Where two links of a robot arm turn against each other, a rubber lip needs a smooth surface to run on, and the ring of screws beneath must be covered yet stay within a fitter's reach. The part sits on an aluminium neck 145 mm in diameter and 11 mm long, measured from its end face to a 148 mm shoulder; 24 countersunk M4 heads lie 0.2 mm below the neck's surface, the neighbouring housing starts 0.8 mm beyond the end face, and the lip runs on a diameter of 147 mm, 3.2 to 4.6 mm from that face. It turns at up to 120°/s between 0 and 50 °C, in grinding dust, and 1,200 a year are needed.

A closed ring could not pass the shoulder and would hide the screws for good. This one is an open strip that springs on and off. Acetal suits it: it slides well against rubber and is elastic enough to be opened. The strip is laser-cut and formed hot, which needs no mould.

It is 1 mm thick, which brings the 145 mm neck to the lip's 147 mm. At 11.3 mm wide it covers the whole neck and reaches 0.3 mm past the end face, still 0.5 mm clear of the housing.

Acetal grows more than aluminium. From 20 to 50 °C the difference round the neck is 455 mm × 87 × 10⁻⁶ × 30 = 1.2 mm, so each end has 1.2 mm of room. A straight gap would let dust in under the lip. The ends are therefore stepped and lap by 5 mm, and the step lies 4.1 mm from the end face, right under the lip.

The model, in FreeCAD:

```python
"""Large slide ring."""

import FreeCAD as App
import Part
from FreeCAD import Vector
from math import degrees

BAND_THICK = 1.5
RING_SHOWN = 6.4
RING_THICK, RING_OVERHANG, RING_STEP, RING_LAP, RING_END_ROOM, RING_LAP_PLAY = 1, 0.3, RING_SHOWN + 0.5, 5, 1.2, 0.02

d = 148
neck = 11
neck_d = d - 2 * BAND_THICK
land = neck_d + 2 * RING_THICK


def arc_strip(bore, thick, z0, z1, start, end):
    """Part of a ring. start and end are lengths along its bore, from -x."""
    r0, r1 = bore / 2, bore / 2 + thick
    section = Part.Face(Part.makePolygon([
        Vector(r0, 0, z0), Vector(r1, 0, z0), Vector(r1, 0, z1), Vector(r0, 0, z1), Vector(r0, 0, z0)]))
    section.rotate(Vector(0, 0, 0), Vector(0, 0, 1), 180 + degrees(2 * start / bore))
    return section.revolve(Vector(0, 0, 0), Vector(0, 0, 1), degrees(2 * (end - start) / bore))


step, half = neck - RING_STEP, RING_LAP / 2

height = neck + RING_OVERHANG
base = Vector(0, 0, -RING_OVERHANG)
ring = Part.makeCylinder(land / 2, height, base).cut(Part.makeCylinder(neck_d / 2, height, base))

cuts = [arc_strip(neck_d - RING_THICK, 2 * RING_THICK, *cut) for cut in (
    (-1, step, half, half + RING_END_ROOM),
    (step - RING_LAP_PLAY, step, -half, half),
    (step - RING_LAP_PLAY, neck + 1, -half - RING_END_ROOM, -half))]
gap = cuts[0].multiFuse(cuts[1:]).removeSplitter()

result = ring.cut(gap)
Part.show(result)
```
